An emergency stop button has to stand on top of a robot's beam, where people will hit it in a hurry. The beam is slotted profile, 35 mm wide, with one 8 mm slot along the middle of its top face that takes M6 slot nuts. That slot's centre line is the datum.

The button comes in a plastic box 30 mm wide, 28 mm deep and 72 mm tall. The box is centred over the slot with its button facing outward, 52 mm above the box's foot. Its only fixings are two M4 inserts in the back, 12 and 60 mm above the foot. Count on a slap of 150 N straight at the button. It must not bend or work loose. The site is outdoors and dusty. Two are needed each year.

The box can only be held by its back, so the bracket is an L: a foot on the beam and an upright behind the box. Laser-cut and bent S235, zinc-plated, suits two a year.

The slap sets the thickness. The button ends up 60 mm above the beam, 56 mm above the foot's upper face. On a 30 mm wide upright of 4 mm sheet that gives 150 × 56 / 80 mm³ = 105 MPa. With 3 mm it would be about 185 MPa, too near yield for a part that gets punched.

The inside bend radius is 4 mm, so the box stands 4 mm above the foot to clear it. The foot widens to 60 mm, with two 6.6 mm holes 46 mm apart over the slot. Both M6 screws stand outside the box, where a key reaches them. Two 4.5 mm holes in the upright match the inserts.

The model, in build123d:

```python
"""Stop bracket."""

from collections import namedtuple
from build123d import *

X = Vector(1, 0, 0)
STANDING = (Align.CENTER, Align.CENTER, Align.MIN)
PITCH = {3: 0.5, 4: 0.7, 5: 0.8, 6: 1, 8: 1.25, 10: 1.5, 12: 1}  # M12 is a fine thread
STOP_BOX = (30, 28, 72)
STOP_BOX_SCREW_ZS = (12, 60)
STOP_SHEET, STOP_FOOT, STOP_FOOT_SCREW = 4, (60, 22), 23  # a slap of 150 N bends the bracket to 105 MPa
STOP_BOX_Z = 2 * STOP_SHEET
STOP_LINE = [(-STOP_BOX[1] / 2, STOP_SHEET / 2), ((STOP_BOX[1] + STOP_SHEET) / 2, STOP_SHEET / 2), ((STOP_BOX[1] + STOP_SHEET) / 2, STOP_BOX_Z + STOP_BOX[2])]
Bore = namedtuple("Bore", "at along d depth finish", defaults=[""])
SINK = {4.5: 9.2, 6.6: 13.7}  # countersinks for ISO 10642 screws, by clearance hole


def rod(d, z0, z1, mode=Mode.ADD):
    """A cylinder along z."""
    with Locations((0, 0, z0)):
        Cylinder(d / 2, z1 - z0, align=STANDING, mode=mode)


def outline(points, mode=Mode.ADD):
    """A polygon through points given either way round."""
    area = sum(a[0] * b[1] - a[1] * b[0] for a, b in zip(points, points[1:] + points[:1]))
    Polygon(*(points if area > 0 else points[::-1]), align=None, mode=mode)


def tap_drill(d):
    return round(d - PITCH[d] + 0.01, 1)


def drilled(bores):
    """Cuts holes. A blind one ends in the drill's point, three pitches below its thread."""
    for bore in bores:
        with Locations(Plane(bore.at, z_dir=bore.along)):
            rod(bore.d, 0, bore.depth, Mode.SUBTRACT)
            if bore.finish == "sink":
                Cone(SINK[bore.d] / 2, bore.d / 2, (SINK[bore.d] - bore.d) / 2, align=STANDING, mode=Mode.SUBTRACT)
            if "blind" in bore.finish:
                core, floor = (tap_drill(bore.d), bore.depth + 3 * PITCH[bore.d]) if "tap" in bore.finish else (bore.d, bore.depth)
                rod(core, 0, floor, Mode.SUBTRACT)
                with Locations((0, 0, floor)):
                    Cone(core / 2, 0, 0.3 * core, align=STANDING, mode=Mode.SUBTRACT)


def folded(line, sheet, radius, xs):
    """Sheet bent at right angles along a (y, z) middle line, between two values of x."""
    points = [Vector(*p) for p in line]
    ways = [(b - a).normalized() for a, b in zip(points, points[1:])]
    lefts = [Vector(-w.Y, w.X) * (sheet / 2) for w in ways]
    shifts = [lefts[0], *(a + b for a, b in zip(lefts, lefts[1:])), lefts[-1]]
    with BuildSketch(Plane.YZ.offset(xs[0])) as section:
        outline([tuple(p + s)[:2] for p, s in zip(points, shifts)] + [tuple(p - s)[:2] for p, s in zip(points, shifts)][::-1])
        for corner, shift, a, b in zip(points[1:], shifts[1:], ways, ways[1:]):
            inward = shift * a.cross(b).Z
            fillet(section.vertices().sort_by_distance(corner + inward)[0], radius)
            fillet(section.vertices().sort_by_distance(corner - inward)[0], radius + sheet)
    extrude(section.sketch, xs[1] - xs[0], dir=X)


with BuildPart() as bracket:
    folded(STOP_LINE, STOP_SHEET, STOP_SHEET, (-STOP_BOX[0] / 2, STOP_BOX[0] / 2))
    with BuildSketch():
        with Locations((0, STOP_LINE[0][0] + STOP_FOOT[1] / 2)):
            RectangleRounded(*STOP_FOOT, 4)
        with GridLocations(2 * STOP_FOOT_SCREW, 0, 2, 1):
            Circle(3.3, mode=Mode.SUBTRACT)
    extrude(amount=STOP_SHEET)
    drilled([Bore((0, STOP_BOX[1] / 2, STOP_BOX_Z + z), (0, 1, 0), 4.5, STOP_SHEET) for z in STOP_BOX_SCREW_ZS])

result = bracket.part
```
